Design the positive conductor that feeds eight motor sockets in the aircraft's wiring bay. All radii are from the bay's centre.

The sockets have 6 mm solder pins at radius 156 mm, at 22.5 degrees and every 45 from there. Two M8 press-in studs bring the current in at radius 161 mm, at 225 and 315 degrees; each needs an 8.3 mm hole. Four insulating posts with M6 threads stand at radius 161 mm, at 0, 90, 180 and 270 degrees. The negative conductor lies in the same plane and reaches out to radius 142 mm. The bay's metal wall is at 182 mm. Keep at least 6 mm from both.

Total current is 400 A in hover and 1,100 A for a few seconds, at 66.6 V. The bay is closed but may get damp. 60 a year.

Sockets all round a circle suggest a closed ring, which also gives the current two ways to every socket. I cut it from 2 mm copper sheet, from radius 150 to 172 mm. That leaves 8 mm to the negative conductor and 10 mm to the wall.

The most loaded stretch runs from a stud round the side with six sockets. Each stud feeds three of them, 150 A in hover. The full section is 22 × 2 = 44 mm², so that is 3.4 A/mm², and 4.7 beside a pin hole. At the short peak the full section sees 9.4 A/mm², which is acceptable for seconds.

The pin holes are 6.2 mm, for soldering, and the post holes 6.6 mm. The two stud holes are drilled, not laser-cut, because a press-in stud needs a true round hole. Tin keeps the contact faces solderable and bright. Powder coating insulates the rest, with the contacts masked.

The model, in CadQuery:

```python
"""Plus busbar."""

import math
import cadquery as cq

CLEAR = {3: 3.4, 4: 4.5, 5: 5.5, 6: 6.6, 8: 8.4}


def sin(degrees):
    return math.sin(math.radians(degrees))


def cos(degrees):
    return math.cos(math.radians(degrees))


def polar(radius, degrees):
    return radius * cos(degrees), radius * sin(degrees)


ARMS = 8
ARM_STEP = 360 / ARMS
ARM_ANGLES = [ARM_STEP * (k + 0.5) for k in range(ARMS)]
BUS_T = 2
PLUS_RING = (150, 172)
PLUS_POSTS = [polar(sum(PLUS_RING) / 2, 90 * k) for k in range(4)]
SOCKET_PINS = (136, 156)
SOCKET_PIN_D = 6
TERMINAL_HOLE = 8.3
PLUS_TERMINALS = [polar(sum(PLUS_RING) / 2, a) for a in (315, 225)]  # the stud

result = (
    cq.Workplane("XY")
    .circle(PLUS_RING[1])
    .circle(PLUS_RING[0])
    .pushPoints(PLUS_POSTS)
    .circle(CLEAR[6] / 2)
    .pushPoints([polar(SOCKET_PINS[1], a) for a in ARM_ANGLES])
    .circle((SOCKET_PIN_D + 0.2) / 2)
    .pushPoints(PLUS_TERMINALS)
    .circle(TERMINAL_HOLE / 2)
    .extrude(BUS_T)
)
```
